Design the fixed half of a vertical motorised slide: 25 mm travel, 25 N peak. Datum: x from the lower end, y from the centreline, z from the back.

- Two rails, 60 × 5.6 × 6 mm: x 2 to 62, backs at y ±12, undersides z 7.5; M2 at x 9.5, 24.5, 39.5, 54.5, y ±14.5. The carriage's rails (y 18.4 to 24) lie loose beside them during assembly.
- Motor on the back: shaft x 87, pilot 22, M3 on a 31 mm square.
- Gear block, 19 mm wide, but y −9.5 to 12.5 beyond x 66.5, underside z 4.5, front face x 79.5; M3 at (60, ±5.5). Its wheel, 4 mm wide, reaches z 1.8 between x 66 and 83.
- Bracket behind: M3 at x 18 and 43, y ±14; 3 mm dowels at (28, ±20).
- 4 mm stop pin (5, −7.5); sensor board, M2 at (14, 5.5) and (42, 5.5); its lead leaves at (65.6, −14.7).
- Freight screw M3 (85, 25).
- Index line for the carriage's scale: x 63.5, on the side at y −28.5.

The carriage's skirt passes at z 8. Indoor use; 300 a year.

Rails, motor and gears must agree to hundredths, so one piece of 6061 carries them all, milled and anodised. It is 106.5 × 57 mm and 7 mm thick, which leaves 1 mm under the passing skirt.

Under and between the rails the seat rises to 7.5 mm, with 2 mm shoulders at y ±12 that line the rails up. Outside it, ledges at 7.4 mm hold the carriage's rails during assembly. In use those hang 0.1 mm clear. In the lower half of the travel the skirt's upper end runs over the ledges, and there the gap is 0.6 mm.

The gear pocket does the precise work. Up to x 63 it is 19.06 mm wide, so it centres the block. Its end wall, 7.5 mm from the shaft, sets the gears' centre distance. Its floor leaves 4.5 mm for the M3 threads. For the wheel, a narrow slot goes deeper, to 1.5 mm, and clears it by 0.3 mm.

The motor's pilot fits a 22.06 mm hole. An 8 × 3.6 mm slot lets the sensor lead out. The dowel and stop-pin holes are blind and reamed 0.015 mm small, for a press fit.

The model, in build123d:

```python
"""Z base."""

from dataclasses import dataclass
from build123d import *

EDGE = 0.4  # chamfer round the show faces
LEAD_IN = 0.3  # chamfer at bores, spigots and shaft ends
GRID_THREAD = 6.35  # 1/4-20 UNC
JACK_THREAD = 2.85  # 4-40 UNC
PITCH = {2: 0.4, 2.5: 0.45, 3: 0.5, 4: 0.7, JACK_THREAD: 0.635, GRID_THREAD: 1.27}
CLEAR = {2: 2.2, 2.5: 2.9, 3: 3.4}
TIGHT = 0.015  # seats for pressed pins are blind, and reamed so much under size
DOWEL_D, DOWEL_L, DOWEL_SLIP = 3, 8, 3.03
CORNER_R = 2.2  # inside corners of pockets
SLIDE_W = 57
HALF_W = SLIDE_W / 2
BASE_L, BASE_T = 106.5, 7
INDEX_X, SCALE_X = 63.5, 65.5  # index on the base, zero of the scale on the carriage
TICK_DEEP = 0.15
RAIL_H = 6
RAIL_PAIR = 12
RAIL_HOLE = 3.5
RAIL_STEPS = (-22.5, -7.5, 7.5, 22.5)
GUIDE_X, GUIDE_Y, GUIDE_Z = 32, 18, 10.5
RAIL_LOW, RAIL_TOP = GUIDE_Z - RAIL_H / 2, GUIDE_Z + RAIL_H / 2
SEAT_L, SEAT_HALF, SHOULDER_X, SHOULDER = 63, 17.5, (8, 50), 2
LEDGE_HALF, LEDGE_Z = 23, RAIL_LOW - 0.1  # the outer rails lie on these ledges until the carriage takes them up
STOP_AT = (5, -7.5)
STOP_D = 4
STOP_SUNK = 5
LIMIT_SCREWS = [(14, 5.5), (42, 5.5)]
LIMIT_EXIT = (65.6, -14.7)
BUSH_L = 8
BUSH_W = 3.6
MOTOR_X = 87
MOTOR_W = 39
MOTOR_PITCH = 31
PILOT_D = 22
MOTOR_SCREWS = [(MOTOR_X + a * MOTOR_PITCH / 2, b * MOTOR_PITCH / 2) for a in (-1, 1) for b in (1, -1)]
PILOT_SEAT = PILOT_D + 0.06
CHEEK_X = (69, 79.5)
HOUSING_HALF = 9.5
HOUSING_Z = (4.5, 10.5)
WHEEL_SLOT_X, WHEEL_SLOT_HALF, WHEEL_WELL_Z = 65, 2.5, 1.5
HOUSING_SCREWS = [(60, -5.5), (60, 5.5)]
GEAR_POCKET_X, HOUSING_PLAY = (53.5, CHEEK_X[1]), 0.03  # its sides centre the wheel on the worm, and its end wall sets the centre distance
CAP_SCREWS = [(93.5, -25), (93.5, 25)]
CAP_LOCK = CAP_SCREWS[1]  # for the Y and X bases only, not used here
Z_LOCK = (87, 25)  # place on the carriage of the freight screw, ISO 4762 M3 x 12; on the base it lies 2 mm lower, beside the motor
LOCK_L, LOCK_W, LOCK_DEEP = 4, 3.1, 5  # slot for the screw's tip
STACK_ALONG, STACK_DOWEL = 50, 20
STACK_ACROSS, EAR_W, Y_TAIL = 63, 7, 2.5
Y_MIDDLE, X_MIDDLE = 32.5, 28.5  # middle of the four screws on each base
STACK_REBATE_L, STACK_REBATE_Z = 60, 2.8
UPRIGHT_SCREWS = [(x, y) for x in (18, 43) for y in (-14, 14)]  # on the Z base
UPRIGHT_DOWELS = [(28, -20), (28, 20)]
UP, DOWN = (0, 0, 1), (0, 0, -1)


@dataclass
class Holes:
    """Equal holes from one face. kind: drill, flat (bottom), ream, tap, cbore or csk; head and sink size the recess."""

    kind: str
    d: float
    points: list
    way: tuple
    depth: float
    blind: bool = False
    head: float = 0
    sink: float = 0


def level(points, z):
    return [(x, y, z) for x, y in points]


def cut_holes(patterns):
    for holes in patterns:
        with Locations(*[Plane(point, z_dir=-Vector(holes.way)).location for point in holes.points]):
            if holes.kind == "cbore":
                CounterBoreHole(holes.d / 2, holes.head / 2, holes.sink, holes.depth)
            elif holes.kind == "csk":
                CounterSinkHole(holes.d / 2, holes.head / 2, holes.depth, 90)
            elif holes.kind == "ream":
                CounterSinkHole(holes.d / 2, holes.d / 2 + LEAD_IN, holes.depth, 90)
            else:
                Hole(holes.d / 2, holes.depth)
            if holes.blind and holes.kind == "tap":
                Hole((holes.d - PITCH[holes.d]) / 2, holes.depth + 2 * PITCH[holes.d])
            if holes.blind and holes.kind == "ream":
                Hole(holes.d / 2 - 0.1, holes.depth + 1)


def pad(x, y, z, radius=0, mode=Mode.ADD):
    """A rectangle between two x and two y, extruded between two z."""
    with BuildSketch(Plane.XY.offset(z[0])) as outline:
        with Locations((sum(x) / 2, sum(y) / 2)):
            Rectangle(abs(x[1] - x[0]), abs(y[1] - y[0]))
        if radius:
            fillet(outline.vertices(), radius)
    extrude(outline.sketch, amount=z[1] - z[0], mode=mode)


def pocket(x, y, z, radius=0):
    pad(x, y, z, radius, Mode.SUBTRACT)


def both(half):
    return (-half, half)


def rim(part, axis=Axis.Z, end=-1):
    return part.faces().sort_by(axis)[end].outer_wire().edges()


def carriage_shift(reading):
    return INDEX_X - SCALE_X - reading


def rail_screws(middle, y):
    return [(middle + step, side * y) for side in (1, -1) for step in RAIL_STEPS]


X_STACK_SCREWS = [(X_MIDDLE + x, y) for x in both(STACK_ALONG / 2) for y in both(STACK_ACROSS / 2)]
Y_STACK_SCREWS = [(Y_MIDDLE + x, y) for x in both(STACK_ACROSS / 2) for y in both(STACK_ALONG / 2)]


def stack_dowels(middle):
    return [(middle + a * STACK_DOWEL, a * STACK_DOWEL) for a in (-1, 1)]


def dowel_seats(points, direction):
    return Holes("ream", DOWEL_D - TIGHT, points, direction, DOWEL_L / 2, blind=True)


def under_lock(at):
    """The point of the base that this point of the locked carriage faces."""
    return (at[0] + carriage_shift(0), at[1])


def lock_slot(at, low):
    """It holds the shipping screw's tip along the travel only, so tightening the screw puts no load on the rollers."""
    with BuildSketch(Plane.XY.offset(low)) as slot:
        with Locations(at):
            SlotOverall(LOCK_L, LOCK_W, rotation=90)
    extrude(slot.sketch, amount=LOCK_DEEP, mode=Mode.SUBTRACT)


def engrave(ticks):
    """V grooves across the side face, each as (x, from z, to z)."""
    for x, low, high in ticks:
        with BuildSketch(Plane.XY.offset(low)) as vee:
            with Locations((x, -HALF_W)):
                RegularPolygon(TICK_DEEP, 4)
        extrude(vee.sketch, amount=high - low, mode=Mode.SUBTRACT)


INDEX_TICK = [(INDEX_X, 0, BASE_T)]


def base_holes(axis):
    holes = [
        Holes("tap", 2, level(rail_screws(GUIDE_X, GUIDE_Y - RAIL_HOLE), RAIL_LOW), DOWN, RAIL_LOW),
        Holes("tap", 2, level(LIMIT_SCREWS, RAIL_LOW), DOWN, RAIL_LOW),
        Holes("tap", 3, level(HOUSING_SCREWS + MOTOR_SCREWS[:2], HOUSING_Z[0]), DOWN, HOUSING_Z[0]),
        Holes("tap", 3, level(MOTOR_SCREWS[2:], BASE_T), DOWN, BASE_T),
        Holes("ream", STOP_D - TIGHT, level([STOP_AT], RAIL_LOW), DOWN, STOP_SUNK, blind=True),
    ]
    if axis == "Y":
        holes.append(Holes("tap", 2.5, level(Y_STACK_SCREWS, BASE_T), DOWN, BASE_T))
        holes.append(dowel_seats(level(stack_dowels(Y_MIDDLE), 0), UP))
    if axis == "X":
        holes.append(Holes("csk", CLEAR[2.5], level(X_STACK_SCREWS, STACK_REBATE_Z), DOWN, STACK_REBATE_Z, head=5.8))
        holes.append(Holes("ream", DOWEL_SLIP, level(stack_dowels(X_MIDDLE), LEDGE_Z), DOWN, LEDGE_Z))
    if axis == "Z":
        holes.append(Holes("tap", 3, level(UPRIGHT_SCREWS, 0), UP, RAIL_LOW))
        holes.append(dowel_seats(level(UPRIGHT_DOWELS, 0), UP))
        holes.append(Holes("tap", 3, level([under_lock(Z_LOCK)], BASE_T), DOWN, BASE_T))
    return holes


def base_outline(axis):
    start, ear = -Y_TAIL * (axis == "Y"), (STACK_ACROSS + EAR_W) / 2
    with BuildSketch() as outline:
        with Locations((start, 0)):
            Rectangle(BASE_L - start, SLIDE_W, align=(Align.MIN, Align.CENTER))
        if axis == "X":
            with Locations(*[(X_MIDDLE + x, 0) for x in both(STACK_ALONG / 2)]):
                Rectangle(EAR_W, 2 * ear)
            fillet(outline.vertices().filter_by(lambda v: EAR_W / 2 < v.X < STACK_REBATE_L or abs(v.Y) > HALF_W + 1), CORNER_R)
    return outline.sketch


axis = "Z"

shoulder = GUIDE_Y - RAIL_PAIR / 2
with BuildPart() as part:
    extrude(base_outline(axis), amount=BASE_T)
    chamfer(rim(part, end=0), EDGE)
    pad((0, SEAT_L), both(LEDGE_HALF), (BASE_T, LEDGE_Z))
    pad((0, SEAT_L), both(SEAT_HALF), (LEDGE_Z, RAIL_LOW))
    for side in (-1, 1):  # shoulders for the inner rails
        pad(SHOULDER_X, (side * (shoulder - SHOULDER), side * shoulder), (RAIL_LOW, RAIL_LOW + SHOULDER))
    pocket(GEAR_POCKET_X, both(HOUSING_HALF + HOUSING_PLAY), (HOUSING_Z[0], RAIL_TOP), CORNER_R)
    pocket((SEAT_L, GEAR_POCKET_X[1]), both(MOTOR_W / 2 + 1), (HOUSING_Z[0], RAIL_TOP), CORNER_R)
    pocket((WHEEL_SLOT_X, MOTOR_X), both(WHEEL_SLOT_HALF), (WHEEL_WELL_Z, BASE_T), CORNER_R)
    with Locations((MOTOR_X, 0)):
        Hole(PILOT_SEAT / 2)
    with BuildSketch():
        with Locations(LIMIT_EXIT):
            SlotOverall(BUSH_L, BUSH_W, rotation=90)
    extrude(amount=HOUSING_Z[0], mode=Mode.SUBTRACT)
    if axis == "X":  # the stacking screws lie flush in a rebate along each side
        for side in (-1, 1):
            pocket((-EAR_W, STACK_REBATE_L), (side * LEDGE_HALF, side * SLIDE_W), (STACK_REBATE_Z, LEDGE_Z), CORNER_R)
    if axis != "Z":
        lock_slot(under_lock(CAP_LOCK), BASE_T - LOCK_DEEP)
    cut_holes(base_holes(axis))
    engrave(INDEX_TICK)

result = part.part
```
